- Closes a service opening in the side of an outdoor robot's chassis beam. Technicians open it to reach plugs.
- Opening: 132 x 96 mm with 30 mm corner radii, in a flat wall 120 mm high.
- Threads in the wall: four M4, at ±64 mm along and ±47 mm up from the opening's centre.
- Beneath it lies a foam gasket, 3 mm free. Four spacers of 8 mm diameter round the screws set it to 2 mm. The foam pushes back with about 0.07 MPa.
- Other screw heads stand on the wall 86 mm from the centre, along the beam.
- A tyre turns 22 mm outside the wall.
- Rain, snow, mud and stones.
- 6 a year.

The cover must press foam evenly between only four screws, in a gap shared with a tyre. A flat plate does this. Six a year suit laser cutting, and 5052 aluminium stands the weather unpainted.

The outline is 148 x 114 mm, 10 mm beyond the screws' centres. That leaves a gasket land of 8 mm at the ends and 9 mm above and below, and stays 12 mm short of the neighbouring screw heads.

Thickness follows from bowing. The foam loads the edge with about 0.6 N/mm over the 128 mm between screws, and 4 mm plate bows roughly 0.1 mm. A 2 mm plate would bow eight times as much and lose most of the 1 mm squeeze.

Gap and plate together stand 6 mm off the wall, so low screw heads still clear the tyre. The holes are 4.5 mm, and the 10 mm corners are concentric with them.

The model, in FreeCAD:

```python
"""Hatch cover."""

import FreeCAD as App
import Part
from FreeCAD import Vector

SIDES = (-1, 1)  # left, right
CLEAR = {3: 3.4, 4: 4.5, 5: 5.5, 6: 6.6}  # ISO 273, medium
PLATE_T = 4
HATCH_PITCH, HATCH_EDGE = (128, 94), 10
HATCH_HOLES = [(a * HATCH_PITCH[0] / 2, b * HATCH_PITCH[1] / 2) for a in SIDES for b in SIDES]

length, width = [pitch + 2 * HATCH_EDGE for pitch in HATCH_PITCH]
cover = Part.makeBox(length, width, PLATE_T, Vector(-length / 2, -width / 2, 0))
corners = [e for e in cover.Edges if e.BoundBox.ZLength > PLATE_T / 2]
cover = cover.makeFillet(HATCH_EDGE, corners)

holes = [Part.makeCylinder(CLEAR[4] / 2, PLATE_T + 2, Vector(x, y, -1)) for x, y in HATCH_HOLES]
cover = cover.cut(holes)

result = cover
Part.show(result)
```
